Needed: the piece between a hopping robot's hip bracket and the plastic tray of its torso. Datum: centre of the bracket's upper face; x right, y rear, z up; mm.

- The bracket's web is flat, 24 wide in x and 88 long in y, with M3 clearance holes at (±6.5, ±34).
- The tray's underside lies at z 9. It has a round hole of 6 at (0, −24) and a slot 6 wide and 7 long, along y, at (0, 24), both open for at least 3.
- Four M3 screws run through bracket and this piece into the tray. The tray must find its place without relying on them, and so must the bracket in x.
- A hole for leads in the tray begins at x −21, so stay within 20 of the centre in x.
- Loads: 150 N upward at each landing, and 2.3 N m about y from the hip's motor.
- Two a year, used indoors.

The piece must locate two neighbours and pass on a tipping moment, so it has shapes on both faces. At two a year that suits sintered PA12, printed pegs up.

Underneath, a channel 24.4 mm wide and 1.5 mm deep takes the bracket's web with 0.2 mm on each side. On top, two pegs of 5.6 mm, 2 mm high, enter the tray's hole and slot. The screw holes are 4 mm, so the M3 screws never fight the pegs. Along y the screws alone place the bracket.

The pad is 32 mm wide. The motor's 2.3 N m presses one edge of the web against the pad, while the two screws beyond the middle pull. Their lever is 12 + 6.5 = 18.5 mm, which makes 124 N at that edge. The pad's width does not lower this force, since the screws pass freely through it, but it reaches 4 mm beyond the web and so spreads the force on the tray's floor, where the bare web would dig in with its edge. It is 92 mm long and so covers the whole web. A 20 × 36 mm opening between the pegs takes out material that carries little.

The part in CadQuery (millimetres):

```python
"""Hip pad. Spacer between roll fork and tray: a channel pilots the fork, two pegs the tray. The origin is on the fork's web."""

import cadquery as cq

PRINT_PLAY = 0.2
LEAD_IN = 0.5
FORK_W = 24
HIP_SCREW_X, HIP_SCREW_Y = 6.5, 34
HIP_PAD_W, HIP_PAD_L, HIP_PAD_T, HIP_PAD_LIP = 32, 92, 9, 1.5
PEG_D, PEG_H, PEG_Y = 6, 2, 24
HIP_PAD_HOLE = 4

pad = (
    cq.Workplane("XY", origin=(0, 0, -HIP_PAD_LIP))
    .rect(HIP_PAD_W, HIP_PAD_L)
    .extrude(HIP_PAD_T + HIP_PAD_LIP)
    .edges("|Z")
    .fillet(5)
    .faces("<Z")
    .edges()
    .chamfer(1.5)
)
channel = cq.Workplane("XY", origin=(0, 0, -HIP_PAD_LIP)).box(
    FORK_W + 2 * PRINT_PLAY, HIP_PAD_L, HIP_PAD_LIP, centered=(True, True, False)
)
pegs = (
    cq.Workplane("XY", origin=(0, 0, HIP_PAD_T))
    .rarray(1, 2 * PEG_Y, 1, 2)
    .circle(PEG_D / 2 - PRINT_PLAY)
    .extrude(PEG_H)
)
pad = pad.cut(channel).union(pegs).faces(">Z").edges().chamfer(LEAD_IN)

window = (
    cq.Workplane("XY")
    .rect(HIP_PAD_W - 12, 2 * PEG_Y - 12)
    .extrude(HIP_PAD_T)
    .edges("|Z")
    .fillet(4)
)
screw_holes = (
    cq.Workplane("XY")
    .rarray(2 * HIP_SCREW_X, 2 * HIP_SCREW_Y, 2, 2)
    .circle(HIP_PAD_HOLE / 2)
    .extrude(HIP_PAD_T)
)

result = pad.cut(window).cut(screw_holes)
```
